When our robot backs onto its wall dock, two sprung pins must find two contacts on its back. Design the contact; we fit 300 a year.

Each pin is 5 mm across and carries 3 A at up to 29.4 V. The robot may arrive 25 mm off to either side and 2 mm too high or low. The two contacts lie one above the other, centres 17 mm apart, on a flat insulating panel 4 mm thick. The panel has 3.4 mm holes 32 mm to each side of each contact's centre, and the lead is connected behind it. The bumper is round, with a radius of 232.5 mm, and at the middle of the contacts its outermost line is 9.5 mm in front of the panel's face; the contact has to stay behind it over its whole length. The pins wipe across the surface several times a day, and people can touch it.

The pin's path sets the length. At 25 mm off-centre its edge is 27.5 mm from the middle, and the screw heads begin at 28.6 mm, so the pin always lands on plain metal. The strip runs on to 84 mm to hold the screws.

A height of 10 mm covers the 5 mm pin with 2 mm of error each way, and leaves 7 mm of insulation between the two strips. Corners of 3 mm radius are kind to fingers. The edges round the face would not be if they were left square, for a cut edge is sharp. So they are broken by 0.3 mm before plating; the flat that is left, 9.4 mm high, still covers the 9 mm that the pin can reach.

Brass conducts well and can be cut by laser from 3 mm sheet; nickel plating keeps the contact face from tarnishing. At 3 mm, the sheet takes the whole countersink for an M3 head, so nothing stands in the pin's way, and the face stays 6.5 mm behind the bumper at the middle. At the strip's ends, 42 mm out, the round bumper has fallen back by 3.8 mm, and the face is still 2.7 mm behind it. One of each strip's two screws also brings the current through the panel to the lead.

The part in OpenSCAD (millimetres):

```openscad
// Charging strip.

$fn = 96;

STRIP_L = 84;
STRIP_W = 10;
STRIP_T = 3;
STRIP_R = 3;
STRIP_SCREW_X = 32;
EDGE_BREAK = 0.3;  // round the face, which people can touch
SIDES = [1, -1];
CLEAR = 3.4;
COUNTERSINK = 6.8;
eps = 0.01;


// For ISO 10642 M3.
module countersunk(depth) {
    r = CLEAR / 2;
    mouth = COUNTERSINK / 2;
    rotate_extrude()
        polygon([
            [0, -depth - eps],
            [r, -depth - eps],
            [r, r - mouth],
            [mouth + 2, 2],
            [0, 2]
        ]);
}


module strip() {
    hull()
        for (x = SIDES, y = SIDES)
            translate([x * (STRIP_L / 2 - STRIP_R), y * (STRIP_W / 2 - STRIP_R), 0]) {
                cylinder(r = STRIP_R, h = STRIP_T - EDGE_BREAK);
                cylinder(r = STRIP_R - EDGE_BREAK, h = STRIP_T);
            }
}


difference() {
    strip();
    for (side = SIDES)
        translate([side * STRIP_SCREW_X, 0, STRIP_T])
            countersunk(STRIP_T);
}
```
